A welding robot hangs from a hollow steel boom. This piece closes the boom's sloping underside between its two side walls. The datum is the middle of the piece's front edge, at the robot's end.

- The side walls' inner faces are 380 mm apart.
- The boom's end wall stands just over 640 mm behind the datum, measured along the slope.
- Two cable connectors, 102 mm wide together over their levers, reach from the front to 110 mm behind the datum. They are unplugged by hand.
- Their two 18 mm cables rise into the boom between 150 and 200 mm behind the datum.
- The robot's outstretched arm twists the boom with up to 1.8 kN m. The closed part of the box is about 390 mm wide and at least 250 mm high.
- Indoors, in weld spatter.
- 150 a year.

The piece has to stiffen the box and still let the connectors through. I cut it from 10 mm S355 plate by laser, 380 mm wide and 640 mm long, so that it fits between the side walls and can be welded along them.

Where the box is closed, the twist gives a shear flow of 1.8 × 10⁶ / (2 × 390 × 250) = 9 N/mm, or 0.9 MPa in 10 mm plate. Strength is no concern.

A U-shaped notch, 170 mm wide and 275 mm deep, starts at the front edge. It leaves 34 mm for fingers on each side of the connectors, and the cables rise well inside its round end. The round end also avoids sharp corners in a plate that carries shear. A strip 105 mm wide remains on each side. The box is open over the notch, which is the price of connectors that can be reached from below.

CAD program (OpenSCAD, mm):

```openscad
// Boom floor.

$fn = 360;

BOOM_W = 400;
BOOM_T = 10;
BOOM_FLOOR_L = 640;
SLOT_R = 85;
SLOT_Y = 190;
eps = 0.01;

module slot() {
    translate([0, SLOT_Y])
        circle(r = SLOT_R);
    translate([-SLOT_R, -eps])
        square([2 * SLOT_R, SLOT_Y + eps]);
}

linear_extrude(height = BOOM_T)
    difference() {
        translate([-(BOOM_W / 2 - BOOM_T), 0])
            square([BOOM_W - 2 * BOOM_T, BOOM_FLOOR_L]);
        slot();
    }
```
